All electronics of an underwater vehicle slide into its pipe hull on this one part, 0.25 kg in all.

From mid-hull (x aft, y starboard, z up from the axis):

- Pipe: 57 mm bore, 55.6 mm at its smallest.
- End plugs: inner ends at x = ±103, 44 mm hollow with a 2 mm, 45° chamfer. The bow plug has a keyway 6 wide and 11 deep, reaching 25 mm from the axis, 47° from the bottom toward starboard.
- A valve stem on the floor reaches z = -18.7 at x = -41; cables run along the floor.
- Battery holder: M3 screws at x = -76 and 16, y = 5, lugs at z = -12.5.
- Circuit board: underside at z = 0, M3 screws at x = 37 and 93, y = ±18.5.
- Speed controller: 40 x 24 x 11 mm, below the board; its socket leaves aft.
- Reed switch: 5 x 20 mm, across the hull at x = 38, axis at z = -19.5.
- Leak probe: 8 x 1.6 mm, hanging to the floor at x = 27.
- 5 a year.

The part has to come out in one pull, stay central and never go in turned. I use a flat deck between two end cradles. The cradles are 55 mm across, which passes the tightest bore, and carry short cones that seat in the plugs' chamfers. At 205.4 mm over the cradles the tray leaves 0.3 mm at each end. A pointed 5.2 mm peg at the bow drops into the keyway.

The deck is 2.5 mm thick with its underside at z = -17. Unbent, it clears the valve's stem by 1.7 mm and leaves the floor to the cables. Openings lighten it and let leads through, but between x = 8 and 45, where the reed switch is stuck on, it has only the probe's slot and a screw hole.

Beside an opening about 14 mm of deck is left: 2.5 N × 205 / 8 / (14 × 2.5² / 6) = 4.4 MPa. Gussets brace the cradles.

The deck is strong enough but limp. With 14 mm all along and PETG at 2000 MPa it would sag 5 × 2.5 × 205³ / (384 × 2000 × 14 × 2.5³ / 12) = 7.7 mm; the solid stretches would bring that to about 5 mm if it hung free. But its lower edges follow the cradles' 55 mm circle, so they lie at y = ±√(27.5² − 17²) = ±21.6, and there the pipe's wall is only √(28.5² − 21.6²) − 17 = 1.6 mm below them. The deck comes to rest on the wall, near its middle first, and over the valve's stem it sinks less still. So the pipe carries it, and it needs no stiffening.

PETG printing, lying on the deck, forms the board's four pillars, the battery's two seats and the ribs beside the speed controller. Brass inserts take the screws.

CAD program (CadQuery, mm):

```python
"""Tray. A deck between two open cradles, whose cones seat in the plugs; the leads run under it. A pointed peg finds the bow plug's keyway."""

import math
import cadquery as cq

HULL_R = 31.5
HULL_L = 250
PLUG_L = 22
PLUG_HOLLOW = 44
PLUG_LEAD = 2
KEY_ANGLE = 47
INSERT_D = 4
TRAY_R, DECK_Z, DECK_W, CRADLE_T, GUSSET, WINDOW = 27.5, (-17, -14.5), 45, 4, (14, 14), 19  # it passes the pipe's smallest bore, 56 less 0.4 of ovality
TRAY_END, CRADLE_TOP = HULL_L / 2 - PLUG_L - 0.3, 17
PEG_D, PEG_L, PEG_POINT = 5.2, 10, 5
DECK_HOLES = [(-91, -81), (-69, -46), (-42, -18), (-14, 8), (45, 53)]  # from x to x
DECK_HOLE_W = 31
PACK_X = -30
PACK_Y = 5
PACK_L = 76
PACK_SCREWS = (PACK_X - PACK_L / 2 - 8, PACK_X + PACK_L / 2 + 8)
BOARD_X = 65
BOARD_Z = 0
BOARD_HOLES = (56, 37)
ESC_X = (59, 99)
ESC_W = 24
PROBE_AT = (27, 6.3)


def slab(x, y, z):
    """A box between two values on each axis."""
    return (
        cq.Workplane("XY")
        .box(abs(x[1] - x[0]), abs(y[1] - y[0]), abs(z[1] - z[0]))
        .translate((sum(x) / 2, sum(y) / 2, sum(z) / 2))
    )


def around(x, r, angle):
    """A point at an angle about the x axis, from starboard over the top."""
    return cq.Vector(x, r * math.cos(math.radians(angle)), r * math.sin(math.radians(angle)))


BOARD_SCREWS = [(BOARD_X + i * BOARD_HOLES[0] / 2, j * BOARD_HOLES[1] / 2) for i in (-1, 1) for j in (-1, 1)]
PACK_SEAT = DECK_Z[1] + 2

cradle, seat = TRAY_END - CRADLE_T, PLUG_HOLLOW / 2 + PLUG_LEAD
end = [(TRAY_END - 0.8, TRAY_R), (TRAY_END, TRAY_R - 0.8), (TRAY_END, seat), (TRAY_END + PLUG_LEAD, seat - PLUG_LEAD), (TRAY_END + PLUG_LEAD, 0)]
peg = around(-TRAY_END - PEG_L + PEG_POINT, PLUG_HOLLOW / 2, KEY_ANGLE - 90)

tray = (
    cq.Workplane("XY")
    .polyline(end + [(-x, r) for x, r in reversed(end)])
    .close()
    .revolve(360, (0, 0, 0), (1, 0, 0))
    .cut(slab((-cradle, cradle), (-HULL_R, HULL_R), (DECK_Z[1], HULL_R)))
    .cut(slab((-HULL_L, HULL_L), (-WINDOW, WINDOW), (DECK_Z[1], HULL_R)))
    .cut(slab((-HULL_L, HULL_L), (-HULL_R, HULL_R), (CRADLE_TOP, HULL_R)))
)
for side in (-1, 1):
    tray = tray.cut(slab((-cradle, cradle), (side * DECK_W / 2, side * HULL_R), DECK_Z))
    gusset = [(side * cradle, DECK_Z[1]), (side * (cradle - GUSSET[0]), DECK_Z[1]), (side * cradle, DECK_Z[1] + GUSSET[1])]
    for edge in (-1, 1):
        tray = tray.union(
            cq.Workplane("XZ")
            .workplane(offset=edge * WINDOW)
            .polyline(gusset)
            .close()
            .extrude(edge * (DECK_W / 2 - WINDOW))
        )

peg_plane = cq.Plane(origin=peg, xDir=(0, 0, -1), normal=(1, 0, 0))
peg_point = (
    cq.Workplane(peg_plane)
    .circle(PEG_D / 2)
    .workplane(offset=-PEG_POINT)
    .center(peg.z - (DECK_Z[0] + 0.6), 0)
    .circle(1.6 / 2)
    .loft()
)
tray = (
    tray.union(cq.Workplane(peg_plane).circle(PEG_D / 2).extrude(PEG_L))
    .union(peg_point)
    .cut(slab((-HULL_L, HULL_L), (-HULL_R, HULL_R), (-HULL_R, DECK_Z[0])))
)

for start, stop in DECK_HOLES:
    tray = tray.cut(slab((start, stop), (-DECK_HOLE_W / 2, DECK_HOLE_W / 2), DECK_Z).edges("|Z").fillet(3))

deck = cq.Workplane("XY", origin=(0, 0, DECK_Z[1]))
tray = tray.union(deck.pushPoints(BOARD_SCREWS).circle(8 / 2).extrude(BOARD_Z - DECK_Z[1]))
tray = tray.cut(
    cq.Workplane("XY", origin=(0, 0, BOARD_Z)).pushPoints(BOARD_SCREWS).circle(INSERT_D / 2).extrude(-7)
)

pack_points = [(x, PACK_Y) for x in PACK_SCREWS]
tray = tray.union(
    cq.Workplane("XY", origin=(0, 0, DECK_Z[1])).pushPoints(pack_points).circle(9 / 2).extrude(PACK_SEAT - DECK_Z[1])
)
tray = tray.cut(
    cq.Workplane("XY", origin=(0, 0, PACK_SEAT)).pushPoints(pack_points).circle(INSERT_D / 2).extrude(-5)
)

for side in (-1, 1):
    tray = tray.union(
        slab((ESC_X[0] + 4, ESC_X[1] - 14), (side * (ESC_W / 2 + 0.2), side * (ESC_W / 2 + 1.8)), (DECK_Z[1], DECK_Z[1] + 3))
    )
tray = tray.cut(slab((PROBE_AT[0] - 4.1, PROBE_AT[0] + 4.1), (PROBE_AT[1] - 0.9, PROBE_AT[1] + 0.9), DECK_Z))

result = tray
```
